In a micro servo this part joins cover and gear case, and places motor, gear pin and output bush. Take x from the gear pin's axis and z from the servo's base. The part spans z 2.7 to 18.2 and x -13.35 to 16.15, 12 mm wide; the gear case above has a 27.5 x 10 mm opening. The motor (10 x 8 x 15 mm, nose 4 mm across and 0.7 high) hangs at x -5.85 with its front at z 17.2. The pin, 1.2 mm, starts at z 16.9, and a gear stands round it from z 19.1. The bush, 3 mm knurled, sits at x 6.0 from z 15.1 up and takes 51 N sideways. Below it lies a potentiometer, 8 x 9.6 mm, from z 10.4 to 14.9. Lower still is a control board, 9.6 mm wide, at x -1.6 to 14.9 and z 4.6 to 5.4; from x 12.9 on it is only 5.4 mm wide, to pass between the screws. Its lead, three 1.1 mm cores side by side, leaves through the end wall at x 16.15, from z 5.4 to 6.5; a tongue on the cover closes the slot from below. The seats of motor and bush must hold their distance from the pin's seat within 0.048 mm. Four 1.4 mm screws pass on a 26.5 x 9 mm pattern. We need 50,000 a year.

Three seats that must agree within 0.048 mm belong in one piece, their straight bores formed by the same half of one mould. Glass-filled nylon keeps them stiff.

- **Deck:** 1 mm thick, its underside at z 17.2 for the motor's face. The seats are 4.04 mm for the nose, 1.22 for the pin and 2.97 for the bush, each with a lead-in.
- **Bosses:** the pin's boss rises to z 19.0, which leaves 0.1 mm under the gear. The bush's boss ends at z 14.9 and backs the potentiometer.
- **Potentiometer:** two clips hook 0.4 mm under it. At 6.9 mm long and 0.8 thick they strain 1.5 x 0.8 x 0.4 / 6.9² = 1%. Windows in the deck let the mould form their barbs without slides. Four tapered crush ribs stop it turning.
- **Motor:** its flats lie between a partition and a rib.
- **Upper seam:** a 0.6 mm lip with 10° sides leads the gear case on.

The model, in FreeCAD:

```python
"""Middle case. Here x counts from the middle of the case, so the gear pin's axis is at x -1.4; z counts from the servo's base."""

import math
import FreeCAD as App
import Part
from FreeCAD import Vector

MODULE = 0.3
BACKLASH = 0.08  # in a mesh: room for the scatter of the moulded seats, and for the gears' runout
STAGE_1 = (MODULE, 8, 31, BACKLASH)  # module, pinion's teeth, wheel's teeth, backlash
STAGE_4 = (MODULE, 8, 32, BACKLASH)
OUTPUT_X = 4.6
PIN_X = OUTPUT_X - STAGE_4[0] * (STAGE_4[1] + STAGE_4[2]) / 2
MOTOR_X = PIN_X - STAGE_1[0] * (STAGE_1[1] + STAGE_1[2]) / 2
CASE_L, CASE_W, CASE_R = 29.5, 12, 1.2
WALL, RIB, DRAFT = 1, 0.8, 0.5
SHUT_OFF = 3  # degrees, where the mould's halves slide shut on each other
ROOT_R = 0.3
CORNER_R = 0.5
COVER_Z = 2.7
DECK_Z = 18.2
FIT = 0.1  # a side, between mouldings
LIP_H, LIP_TAPER = 0.6, 10  # leads the top case on to the deck
MOTOR_ROOM_D = 10.4  # reliefs in the side walls
SCREW_PITCH_X, SCREW_PITCH_Y = 26.5, 9
POST_R = 1.7
SCREW_WAY_D = 1.5  # at the deck, widening by the draft toward the cover
CEILING_Z = DECK_Z - WALL  # the deck's underside
FLOAT = 0.1  # end play of each gear
PIN_D = 1.2
LOCATING_PLAY = 0.02
WHEEL_1_Z = 19.1
BREAK, LEAD_IN = 0.1, 0.3  # what a clip thins by toward its nose, and the depth of the seats' lead-ins
PIN_Z = 16.9
PIN_BOSS_D = 2.9
BUSH_D = 3
BUSH_BOSS_D, BUSH_PRESS = 4.8, 0.03  # the seat is so much narrower than the knurled bush
MOTOR_FLATS = 8
MOTOR_NOSE_D = 4
MOTOR_RIB_L = 3
POT_L = 8
POT_H = 4.5
POT_Z = 10.4
POT_RIB_PITCH, POT_RIB_GAP, POT_RIB_R, POT_RIB_H = 5.2, 9.3, 0.5, 9  # four crush ribs, this far apart at their roots
CLIP_W, CLIP_Y, CLIP_BARB, CLIP_BARB_W, CLIP_LAND, CLIP_NOSE = 2, 2.7, 0.4, 1.2, 0.3, 1.2
BARB_Z = POT_Z - FIT
BOARD_T = 0.8
BOARD_Z = 4.6
REST_X, REST_Y = 10.2, 4  # two ribs end just over the board
REST_Z = BOARD_Z + BOARD_T + 2 * FIT
CORE_D = 1.1
LEAD_Z = BOARD_Z + BOARD_T + CORE_D / 2
LEAD_W = 3 * CORE_D
LEAD_SLOT_Z = LEAD_Z + CORE_D / 2
UP, DOWN = Vector(0, 0, 1), Vector(0, 0, -1)


def lean(height):
    """What the draft takes off a wall of this height."""
    return height * math.tan(math.radians(DRAFT))


def slant(height):
    """How far a shut-off of this height leans."""
    return height * math.tan(math.radians(SHUT_OFF))


def mirrored(arcs):
    """The other half of an outline that is symmetric about the x axis."""
    return [(x, -y, r, -end, -start) for x, y, r, start, end in reversed(arcs)]


def drafted(arcs, z0, z1):
    """An outline of tangent arcs and the lines between them, extruded from z0 up to z1, with its sides leaning in.

    An arc is given by its centre's x and y, its radius (negative where the outline bends inward),
    and the directions of the outward normal at its start and end, in degrees.
    """
    def side_line(arc, angle):
        x, y, r = arc[:3]
        c, s = math.cos(math.radians(angle)), math.sin(math.radians(angle))
        return [Vector(x + (r - inset) * c, y + (r - inset) * s, z) for inset, z in ((0, z0), (lean(z1 - z0), z1))]

    faces, bottom, top = [], [], []
    for arc, following in zip(arcs, arcs[1:] + arcs[:1]):
        x, y, r, start, end = arc
        first, middle, last = [side_line(arc, a) for a in (start, (start + end) / 2, end)]
        line = Part.makeLine(*side_line(arc, min(start, end)))
        faces.append(line.revolve(Vector(x, y, 0), UP, abs(end - start)))
        bottom.append(Part.Arc(first[0], middle[0], last[0]).toShape())
        top.append(Part.Arc(first[1], middle[1], last[1]).toShape())
        onward = side_line(following, following[3])
        if last[0].distanceToPoint(onward[0]) > 1e-6:
            faces.append(Part.Face(Part.makePolygon([last[0], onward[0], onward[1], last[1], last[0]])))
            bottom.append(Part.makeLine(last[0], onward[0]))
            top.append(Part.makeLine(last[1], onward[1]))
    faces += [Part.Face(Part.Wire(bottom)), Part.Face(Part.Wire(top))]
    return Part.Solid(Part.Shell(faces))


def rectangle(x, y, length, width, z):
    """A rectangular wire about (x, y)."""
    x0, x1, y0, y1 = x - length / 2, x + length / 2, y - width / 2, y + width / 2
    return Part.makePolygon([Vector(x0, y0, z), Vector(x1, y0, z), Vector(x1, y1, z), Vector(x0, y1, z), Vector(x0, y0, z)])


def tapered_box(x, y, length, width, z0, z1, inset):
    """A box about (x, y) whose four sides lean in by the inset."""
    return Part.makeLoft([rectangle(x, y, length, width, z0),
                          rectangle(x, y, length - 2 * inset, width - 2 * inset, z1)], True, True)


def screw_places():
    return [(i * SCREW_PITCH_X / 2, j * SCREW_PITCH_Y / 2) for i in (-1, 1) for j in (-1, 1)]


def seat(d, depth, place, direction=DOWN):
    """A bore with a lead-in, sunk from the given place."""
    bore = Part.makeCylinder(d / 2, depth, place, direction)
    return bore.fuse(Part.makeCone(d / 2 + LEAD_IN * math.tan(math.radians(30)), d / 2, LEAD_IN, place, direction))


def clip_places():
    """The two clips' roots, at the potentiometer's ends; local +x looks away from it."""
    return [App.Placement(Vector(OUTPUT_X + side * (POT_L / 2 + FIT), -side * CLIP_Y, 0), App.Rotation(UP, 90 - 90 * side))
            for side in (-1, 1)]


def clip_windows():
    """A window in the deck over each barb lets the mould form it; three sides lean, the fourth is the clip's face"""
    wires = []
    for z in (BARB_Z, DECK_Z):
        length = CLIP_BARB + FIT + slant(z - BARB_Z)
        wires.append(rectangle(-length / 2, 0, length, CLIP_BARB_W + 2 * slant(z - BARB_Z), z))
    window = Part.makeLoft(wires, True, True)
    return [window.transformed(place.toMatrix()) for place in clip_places()]


def lead_slot():
    """The lead's way through the end wall, which the cover's tongue closes from below."""
    lean_in = slant(LEAD_SLOT_Z - COVER_Z)
    return tapered_box((CASE_L - WALL) / 2, 0, 2 * WALL + 2 * lean_in, LEAD_W + 2 * FIT + 2 * lean_in,
                       COVER_Z, LEAD_SLOT_Z, lean_in)


def middle_case_room():
    """The room under the deck, between the four screw posts, with all its corners round"""
    thinner = lean(CEILING_Z - COVER_Z)  # posts and ribs are sized at the deck
    r = CORNER_R
    wall_x, wall_y = CASE_L / 2 - WALL, CASE_W / 2 - WALL
    post_x, post_y, post_r = SCREW_PITCH_X / 2, SCREW_PITCH_Y / 2, POST_R - thinner
    # The motor's flats lie between a partition and a rib; partition and two rests stop the board.
    partition_x = MOTOR_X + MOTOR_FLATS / 2 + FIT + thinner
    rib_r = (WALL - thinner) / 2
    rib_x = MOTOR_X - MOTOR_FLATS / 2 - FIT - thinner - rib_r
    rest_r = RIB / 2 - thinner
    relief_r = MOTOR_ROOM_D / 2
    relief_x = math.sqrt((relief_r + r) ** 2 - (wall_y + r) ** 2)
    relief_a = math.degrees(math.atan2(wall_y + r, relief_x))

    motor_side = [
        (partition_x - r, wall_y - r, r, 0, 90),
        (MOTOR_X + relief_x, wall_y + r, -r, 90, relief_a),
        (MOTOR_X, 0, relief_r, relief_a, 180 - relief_a),
        (MOTOR_X - relief_x, wall_y + r, -r, 180 - relief_a, 90),
        (-post_x + post_r + r, wall_y - r, r, 90, 180),
        (-post_x, post_y, -post_r, 180, 90),
        (-wall_x + r, post_y - post_r - r, r, 90, 180),
        (-wall_x + r, rib_r + r, r, 180, 270),
    ]
    rib_end = [(rib_x, 0, -rib_r, 270, 90)]
    pot_side = [
        (wall_x - r, post_y - post_r - r, r, 0, 90),
        (post_x, post_y, -post_r, 90, 0),
        (post_x - post_r - r, wall_y - r, r, 0, 90),
        (REST_X + rest_r + r, wall_y - r, r, 90, 180),
        (REST_X, REST_Y + rest_r, -rest_r, 180, 0),
        (REST_X - rest_r - r, wall_y - r, r, 0, 90),
        (partition_x + WALL - thinner + r, wall_y - r, r, 90, 180),
    ]
    rooms = []
    for outline in (motor_side + rib_end + mirrored(motor_side), pot_side + mirrored(pot_side)):
        part = drafted(outline, COVER_Z, CEILING_Z)
        rooms.append(part.makeFillet(ROOT_R, [e for e in part.Edges if e.CenterOfMass.z > CEILING_Z - FIT]))
    # Partition, rib and rests end over the board.
    clear = POST_R + CORNER_R - FIT
    for length, width in ((2 * wall_x, 2 * (post_y - clear)), (2 * (post_x - clear), 2 * wall_y)):
        rooms.append(tapered_box(0, 0, length, width, COVER_Z, REST_Z, lean(REST_Z - COVER_Z)))
    return rooms[0].multiFuse(rooms[1:]).removeSplitter()


def upright(points, width):
    """A profile in x and z, extruded to both sides of the xz plane."""
    corners = [Vector(x, -width / 2, z) for x, z in points]
    return Part.Face(Part.makePolygon(corners + corners[:1])).extrude(Vector(0, width, 0))


room, windows, slot = middle_case_room(), clip_windows(), lead_slot()
corners = [(CASE_L / 2 - CASE_R, CASE_W / 2 - CASE_R, CASE_R, 0, 90),
           (-CASE_L / 2 + CASE_R, CASE_W / 2 - CASE_R, CASE_R, 90, 180)]
case = drafted(corners + mirrored(corners), COVER_Z, DECK_Z)
case = case.cut(slot).cut(room)

# Bosses for the gear pin and the bush; the potentiometer lies against the latter.
case = case.fuse(Part.makeCylinder(PIN_BOSS_D / 2, WHEEL_1_Z - FLOAT - PIN_Z + WALL, Vector(PIN_X, 0, PIN_Z - WALL)))
case = case.fuse(Part.makeCylinder(BUSH_BOSS_D / 2, CEILING_Z - POT_Z - POT_H, Vector(OUTPUT_X, 0, POT_Z + POT_H)))
case = case.removeSplitter()
case = case.makeFillet(CORNER_R, [e for e in case.Edges
                                  if isinstance(e.Curve, Part.Circle)
                                  and abs(e.Curve.Radius - BUSH_BOSS_D / 2) < 1e-4
                                  and e.Curve.Center.distanceToPoint(Vector(OUTPUT_X, 0, CEILING_Z)) < 1e-3])

# Crush ribs keep the potentiometer from turning.
added = []
rib_tip_r = POT_RIB_R - POT_RIB_H * math.tan(math.radians(2 * DRAFT))
for i in (-1, 1):
    for j in (-1, 1):
        place = Vector(OUTPUT_X + i * POT_RIB_PITCH / 2, j * (POT_RIB_GAP / 2 + POT_RIB_R), CEILING_Z - POT_RIB_H)
        added.append(Part.makeCone(rib_tip_r, POT_RIB_R, POT_RIB_H, place))

# A lip leads the top case on; the gear pin dowels the two.
lip_x, lip_y = CASE_L / 2 - WALL - FIT - RIB / 2, CASE_W / 2 - WALL - FIT - RIB / 2
lip_gap = POST_R + 2 * FIT
lip_inset = LIP_H * math.tan(math.radians(LIP_TAPER))
for side in (-1, 1):
    added.append(tapered_box(side * lip_x, 0, RIB, SCREW_PITCH_Y - 2 * lip_gap, DECK_Z, DECK_Z + LIP_H, lip_inset))
    added.append(tapered_box(0, side * lip_y, SCREW_PITCH_X - 2 * lip_gap, RIB, DECK_Z, DECK_Z + LIP_H, lip_inset))

# Two clips hold the potentiometer.
clip = upright([(0, CEILING_Z), (0, BARB_Z - CLIP_NOSE), (RIB - BREAK, BARB_Z - CLIP_NOSE), (RIB, CEILING_Z)], CLIP_W)
barb = upright([(0, BARB_Z), (-CLIP_BARB - FIT, BARB_Z), (-CLIP_BARB - FIT, BARB_Z - CLIP_LAND), (0, BARB_Z - CLIP_NOSE)],
               CLIP_BARB_W)
clip = clip.fuse(barb)
for place in clip_places():
    added.append(clip.transformed(place.toMatrix()))
for piece in added:
    case = case.fuse(piece)
case = case.removeSplitter()
for window in windows:
    case = case.cut(window)

# Seats of motor nose, gear pin and bush, each with a lead-in
case = case.cut(seat(MOTOR_NOSE_D + 2 * LOCATING_PLAY, WALL, Vector(MOTOR_X, 0, CEILING_Z), UP))
case = case.cut(seat(PIN_D + LOCATING_PLAY, WHEEL_1_Z - FLOAT - PIN_Z + 2 * FIT, Vector(PIN_X, 0, WHEEL_1_Z - FLOAT)))
case = case.cut(seat(BUSH_D - BUSH_PRESS, DECK_Z - POT_Z - POT_H, Vector(OUTPUT_X, 0, DECK_Z)))
for x, y in screw_places():
    case = case.cut(Part.makeCone(SCREW_WAY_D / 2 + lean(DECK_Z - COVER_Z), SCREW_WAY_D / 2, DECK_Z - COVER_Z,
                                  Vector(x, y, COVER_Z)))

result = case.removeSplitter()
Part.show(result)
```
